A 25 kg class unmanned helicopter needs main rotor blades for 950 rpm. Tooling money is short, so moulds are out. Radii are measured from the mast.

- Tip at radius 1,143.
- The root sits in a fork 19.1 mm wide, on an M6 bolt at radius 109 in a steel bush of 8 mm outside diameter. On each face come a 1.5 mm aluminium doubler, 0.1 mm of glue under its 1,200 mm² and a 0.4 mm friction washer. Two M3 bolts at radius 133, 12 mm apart, also tie the doublers.
- The blade folds 120 degrees about the M6 bolt. A screw head on the blade's axis ends 28 mm inboard of that bolt.
- Pull at the bolt: up to 2,650 N.
- A tungsten rod, 4.8 x 300 mm, must bring the outer blade's centre of mass forward against flutter.
- Each blade is trimmed to match its set with a few grams of filled resin.
- 300 a year; rain.

Without moulds, I carve the blade from laminated spruce on a router, one side after the other, and paint it. Spruce is light and strong along the grain. At the bolt hole 2,650 N on about 460 mm² is only 6 MPa of tension. The bush is the harder case: alone on 8 x 15 mm of wood it would press with 22 MPa, and wet spruce crushes at about 20. So the doublers must carry the pull into the wood, over 2,400 mm² of glue at 1.1 MPa, and the faces under them stay free of paint.

The fork less doublers, glue and washers leaves 15 mm for the root. Its corners are cut back to within 26 mm of the bolt, so they pass the screw head when the blade folds.

From radius 204 the chord is 75 mm and the section symmetric. It is 13 mm thick there and 9 mm from radius 750, which keeps the inner blade stiff and the outer one light. The tip narrows to 50 mm.

The rod lies between radii 780 and 1,080, 6.5 mm behind the nose. Its groove is open underneath, so that the rod can be potted from there, and about 1.4 mm of wood stays above it. Two 10 mm pockets near the tip take the trim resin, where each gram counts most.

CAD program (CadQuery, mm):

```python
"""Main blade. Laminated spruce, grooved under its nose for the balance rod."""

import math
import cadquery as cq

ROTOR_R = 1143
SIDES = (-1, 1)                             # nose and trailing edge
BLADE_BOLT_R = 109
ROOT_T = 15


def cos(degrees):
    return math.cos(math.radians(degrees))


def aerofoil(plane, lead, chord, thickness, blunt=0.0, edge=0.8):
    """A symmetric NACA four-digit section with its nose at -lead on the plane's x; blunt = 1 makes it an oval."""
    def half(u):
        naca = 5 * (0.2969 * math.sqrt(u) - 0.126 * u - 0.3516 * u ** 2 + 0.2843 * u ** 3 - 0.1036 * u ** 4)
        return thickness * ((1 - blunt) * naca + blunt * math.sqrt(u * (1 - 0.96 * u) * 0.96)) + (1 - blunt) * edge * u / 2
    stations = [1 - cos(7.5 * k) for k in range(13)]
    points = [(u * chord - lead, half(u)) for u in stations[::-1]] + [(u * chord - lead, -half(u)) for u in stations[1:]]
    points = [plane.toWorldCoords(p) for p in points]
    skin = cq.Edge.makeSpline(points, parameters=list(range(len(points))))
    nose, end = len(points) // 2, len(points) - 1
    return cq.Wire.assembleEdges([skin.trim(0, nose), skin.trim(nose, end), cq.Edge.makeLine(points[-1], points[0])])


MAIN_STATIONS = [(85, 21, 42, 21, 1), (146, 21, 42, 21, 1), (174, 21.5, 58, 15, 0.4), (204, 22, 75, 13, 0), (750, 22, 75, 9, 0), (1090, 22, 75, 9, 0), (ROTOR_R, 13, 50, 5.4, 0)]
ROOT_BUSH = (6.1, 8, 17.5)
BALANCE_AT = (780, -15.5, -0.6)
BALANCE_L = 300
GROOVE_D = 5
ROOT_SCREWS = [(BLADE_BOLT_R + 24, y) for y in (-6, 6)]
TRIM_RS, TRIM_D, TRIM_FLOOR = (1020, 1050), 10, 1.5


def root_corner(stations):
    return stations[0][0] + 0.6 * stations[0][1] - 1


def rotor_blade(stations, root):
    """Its span lies along x and its nose toward -y: it turns clockwise, seen from the side that it pulls to."""
    start, lead = stations[0][:2]
    sections = [aerofoil(cq.Plane.named("YZ", (r, 0, 0)), *section) for r, *section in stations]
    blade = cq.Workplane(obj=cq.Solid.makeLoft(sections, ruled=True))
    blade = blade.intersect(cq.Workplane("XY").box(3 * ROTOR_R, ROTOR_R, root))
    for side in SIDES:                      # the root's corners are cut back, so that the blade can lag and fold
        corner = [(start - 1, side * 0.4 * lead), (root_corner(stations) + 2, side * (lead + 2)), (start - 1, side * (lead + 2))]
        blade = blade.cut(cq.Workplane("XY").polyline(corner).close().extrude(root, both=True))
    return blade


underside = cq.Workplane("XY", origin=(0, 0, -ROOT_T / 2))
bolt_hole = underside.center(BLADE_BOLT_R, 0).circle((ROOT_BUSH[1] + 0.1) / 2).extrude(ROOT_T)
screw_holes = underside.pushPoints(ROOT_SCREWS).circle(3.1 / 2).extrude(ROOT_T)
trim_pockets = underside.pushPoints([(r, 0) for r in TRIM_RS]).circle(TRIM_D / 2).extrude(ROOT_T / 2 + TRIM_FLOOR)

rod_groove = (
    cq.Workplane("XY", origin=BALANCE_AT)
    .center(BALANCE_L / 2, 0)
    .slot2D(BALANCE_L + GROOVE_D, GROOVE_D)
    .extrude(-ROOT_T)
)

groove_r = GROOVE_D / 2
bend = groove_r * cos(45)
groove_roof = (
    cq.Workplane("XY", origin=BALANCE_AT)
    .moveTo(-groove_r, 0)
    .threePointArc((-bend, bend), (0, groove_r))
    .lineTo(BALANCE_L, groove_r)
    .threePointArc((BALANCE_L + bend, bend), (BALANCE_L + groove_r, 0))
    .close()
    .revolve(180, (0, 0), (1, 0))
)

result = (
    rotor_blade(MAIN_STATIONS, ROOT_T)
    .cut(bolt_hole)
    .cut(screw_holes)
    .cut(trim_pockets)
    .cut(rod_groove)
    .cut(groove_roof)
)
```
